We need the rear top cover of a patrol robot's body. x runs rearward from the robot's middle, y sideways from its centreline, z up from the ground.

- It starts at x = 162, where it meets the front cover: z = 476 in the middle, falling 17 mm toward y = 200. On each cheek the joint runs forward and down from z = 418, to x = 108 at z = 381.
- The side panels' top edges run at z = 319 from the tail to x = 217, then rise to z = 386 at x = 97. Leave a 1 mm seam.
- A steel mast, 51 mm square, already stands at x = 209 when the cover goes on. The mast's own cover later stands on top, over x = 154 to 270 and y = ±59.
- A saddle, glued under the cover round the mast, is screwed from below to a shelf on the mast at z = 446. The cover itself needs no screw holes.
- The tail panel laps over the rear up to z = 388 at its corners and 397 in the middle. A box behind it, 180 mm wide, reaches z = 370.
- A tail lamp, 78 x 9 mm, shines rearward at z = 429.
- Sun, rain, hosing. 100 a year, little money for tools.

One tool and a router are cheap enough for 100 a year, so the cover is vacuum formed from ABS, with a wall of 3 mm, and painted.

The direction of forming shapes it. The tail ends in an overhanging lip that holds the lamp, and it would lock on a tool drawn downward. Formed from behind, every face can be drawn: the top falls rearward, and the cheeks close in by 3.5 mm in 100 mm, which is 2 degrees of draft.

So deep a draw thins the sheet, which must also close the tool where the cover is open below. With a level underside it would be drawn 23 cm deep through a mouth only 15 cm high. So the tool's underside slopes at 45 degrees, from the tail's foot down and forward to x = 108, and what forms on it is trimmed off. The mouth is then about 45 x 37 cm, or 1670 cm². As formed, the top has about 950 cm², the cheeks 1010, the tail 610 and the slope 1380, together 3950 cm², so the sheet stretches 2.4 times. A 3 mm sheet would end near 1.3 mm; for an average wall of 3 mm it must start at just over 7 mm, so 8 mm sheet is used.

The router then cuts the openings. The mast's notch is 88 mm wide, runs back to x = 256 and is open at the front edge, so the cover slides forward past the standing mast. It leaves about 15 mm of deck under the mast cover's foot on each side. The rear opening is 348 mm wide and ends at z = 372, which clears the box and leaves a band for the tail panel to seal on. The lamp gets a slot of 79 x 10 mm.

The part in FreeCAD (millimetres):

```python
"""Rear deck."""

import math
import FreeCAD as App
import Part
from FreeCAD import Vector

WALL = 3  # formed panels
WAIST_Z, BROW_Z = 228, 400  # the two levels at which the flank is given
WAIST_BOW, BROW_BOW = (246, 50, 7600), (218.5, 90, 5400)  # half width, x of the widest place, twice the radius
TAIL_X, TAIL_CREASE_Z, TAIL_LEAN, TAIL_R = 358, 172, 0.23, 3500
SEAM_Y = 180  # the side panels wrap round both ends as far as this
RIDGE = ((-380, 391), (-305, 421), (-220, 447), (-120, 467), (0, 478), (105, 479), (162, 476), (268, 461), (345, 445))  # x, z
CROWN, CROWN_Y = 17, 200  # the deck falls so far at this half width
CHEEK_PROUD, SHOULDER_R = 1.5, 12
DECK_SEAM_X = 162
CHEEK_X = 100  # behind this the cheeks are flat
CHEEK_TAPER = 0.035
CHEEK_NOSE = (-288, 150)  # ahead of this x they curl in, with half this radius
REAR_CHEEK = ((DECK_SEAM_X, 418, 8), (108, 381), (217, 320, 8), (345, 320))
LIP_X, LIP_BOW, LIP_FACE, LIP_UNDER = 334, 6, (5, 26), 38  # tail lip: tip, sweep in plan, rake and height of its face, angle of its underside
LIP_RADII = (8, 10, 4)
REAR_OPENING = (SEAM_Y - 6, 372)  # behind the tail panel: half width, top
TAIL_LAMP = (78, 9, 429)  # length, height, z
MAST_NOTCH, NOTCH_R = (44, 256), 8  # in the rear deck: half width, end
Z = Vector(0, 0, 1)
SIDE_VIEW = App.Rotation(Vector(1, 0, 0), 90)  # (x, z) seen from the left
END_VIEW = App.Rotation(Vector(1, 1, 1), 120)  # (y, z) seen from behind


def segments(points):
    """Lines (a, b) and arcs (a, b, middle) along corners given as (u, v) or (u, v, radius)."""
    spots, runs = [Vector(p[0], p[1], 0) for p in points], []
    for k, p in enumerate(points):
        here, radius = spots[k], p[2] if len(p) > 2 else 0
        if not radius:
            runs.append((here, here))
            continue
        back, on = (spots[k - 1] - here).normalize(), (spots[(k + 1) % len(spots)] - here).normalize()
        half = math.acos(back.dot(on)) / 2
        middle = here + (back + on).normalize() * (radius * (1 / math.sin(half) - 1))
        reach = radius / math.tan(half)
        runs.append((here + back * reach, here + on * reach, middle))
    out = []
    for k, run in enumerate(runs):
        if len(run) > 2:
            out.append(run)
        after = runs[(k + 1) % len(runs)][0]
        if (after - run[1]).Length > 1e-6:
            out.append((run[1], after))
    return out


def wire(points):
    return Part.Wire([Part.Arc(s[0], s[2], s[1]).toShape() if len(s) > 2 else Part.LineSegment(*s).toShape() for s in segments(points)])


def inset(points, by, least):
    """The outline moved inward (outward if negative), with its radii following."""
    spots = [Vector(p[0], p[1], 0) for p in points]
    hand = math.copysign(1, sum(a.cross(b).z for a, b in zip(spots, spots[1:] + spots[:1])))
    out = []
    for k, p in enumerate(points):
        a, b = (spots[k] - spots[k - 1]).normalize(), (spots[(k + 1) % len(spots)] - spots[k]).normalize()
        q = spots[k] + Z.cross(a + b) * (hand * by / (1 + a.dot(b)))
        radius = max(p[2] - by * hand * math.copysign(1, a.cross(b).z), least) if len(p) > 2 and p[2] else 0
        out.append((q.x, q.y, radius))
    return out


def oblong(length, width, radius, at):
    return [(at[0] + u * length / 2, at[1] + v * width / 2, radius) for u, v in ((-1, -1), (1, -1), (1, 1), (-1, 1))]


def prism(points, start, end, view=App.Rotation()):
    place = App.Placement(view.multVec(Z * start), view)
    return Part.Face(wire(points)).extrude(Z * (end - start)).transformed(place.toMatrix())


def through(rows, x):
    """The value at x on a smooth curve through (x, value) rows."""
    k = max(0, min(len(rows) - 2, sum(r[0] <= x for r in rows) - 1))
    slope = lambda i: (rows[min(i + 1, len(rows) - 1)][1] - rows[max(i - 1, 0)][1]) / (rows[min(i + 1, len(rows) - 1)][0] - rows[max(i - 1, 0)][0])
    (x0, a), (x1, b) = rows[k], rows[k + 1]
    t, h = (x - x0) / (x1 - x0), x1 - x0
    return (1 + 2 * t) * (1 - t) ** 2 * a + t * (1 - t) ** 2 * h * slope(k) + t * t * (3 - 2 * t) * b + t * t * (t - 1) * h * slope(k + 1)


def steps(a, b, count):
    return [a + (b - a) * k / count for k in range(count + 1)]


def flank_y(x, z):
    low, high = (half - (x - widest) ** 2 / bow for half, widest, bow in (WAIST_BOW, BROW_BOW))
    return low + (high - low) * (z - WAIST_Z) / (BROW_Z - WAIST_Z)


def tail_x(y, z):
    return TAIL_X - y * y / (2 * TAIL_R) - TAIL_LEAN * (z - TAIL_CREASE_Z)


def deck_z(x, y):
    return through(RIDGE, x) - CROWN * (y / CROWN_Y) ** 2


def cheek_y(x, z):
    return flank_y(min(x, CHEEK_X), z) + CHEEK_PROUD - CHEEK_TAPER * max(x - CHEEK_X, 0) - min(x - CHEEK_NOSE[0], 0) ** 2 / CHEEK_NOSE[1]


def rear_deck_section(share, tuck, depth):
    """The rear deck seen from the side, at a share of its half width; tuck draws the outline in, round the shoulder."""
    y = min(abs(share) * 212, CROWN_Y + 5)
    tip = LIP_X - LIP_BOW * (y / CROWN_Y) ** 2
    brow = (tip, deck_z(tip, y))
    chin = (tip - LIP_FACE[0], brow[1] - LIP_FACE[1] + 4 * (y / CROWN_Y) ** 2)
    slope = math.tan(math.radians(LIP_UNDER))
    run = (chin[0] - tail_x(y, chin[1])) / (1 + TAIL_LEAN * slope)
    side = [(90, 290), (tail_x(y, 290), 290), (chin[0] - run, chin[1] - run * slope, LIP_RADII[2]), (*chin, LIP_RADII[1]), (*brow, LIP_RADII[0]), (185, deck_z(185, y) + 2, 900), (90, deck_z(90, y) + 1)]
    margin = SHOULDER_R - math.sqrt(max((SHOULDER_R - depth) ** 2 - (SHOULDER_R - depth - tuck) ** 2, 0)) if tuck else SHOULDER_R

    def lay(p):
        return Vector(p.x, share * (cheek_y(CHEEK_X, p.y) - CHEEK_TAPER * (p.x - CHEEK_X) - margin), p.y)

    edges = []
    for s in segments(inset(side, depth + tuck, least=1)):
        if len(s) > 2:
            arc = Part.Arc(s[0], s[2], s[1])
            curve = Part.BSplineCurve()
            curve.interpolate([lay(arc.value(u)) for u in steps(arc.FirstParameter, arc.LastParameter, 6)])
        else:
            curve = Part.LineSegment(lay(s[0]), lay(s[1]))
        edges.append(curve.toShape())
    return Part.Wire(edges)


def rear_deck_body(depth):
    tucks = [(SHOULDER_R - depth) * (1 - math.cos(math.radians(a))) for a in steps(0, 72, 4)]
    runs = [[(share, 0) for share in steps(-1, 1, 6)], [(-1, t) for t in tucks], [(1, t) for t in tucks]]
    lofts = [Part.makeLoft([rear_deck_section(share, tuck, depth) for share, tuck in run], True, False, False, 8) for run in runs]
    return lofts[0].multiFuse(lofts[1:])


TAIL_LAMP_SLOT = oblong(TAIL_LAMP[0] + 1, TAIL_LAMP[1] + 1, 3.4, (0, TAIL_LAMP[2]))
REAR_CUTOUT = oblong(2 * REAR_OPENING[0], 160, 12, (0, REAR_OPENING[1] - 80))
NOTCH = oblong(2 * (MAST_NOTCH[1] - DECK_SEAM_X), 2 * MAST_NOTCH[0], NOTCH_R, (DECK_SEAM_X, 0))

panel = rear_deck_body(0).common(prism([*REAR_CHEEK, (REAR_CHEEK[-1][0], 520), (DECK_SEAM_X, 520)], -260, 260, SIDE_VIEW))
panel = panel.cut(rear_deck_body(WALL))
for opening in (prism(REAR_CUTOUT, 270, 360, END_VIEW), prism(TAIL_LAMP_SLOT, 300, 360, END_VIEW), prism(NOTCH, 430, 520)):
    panel = panel.cut(opening)

result = panel
Part.show(result)
```
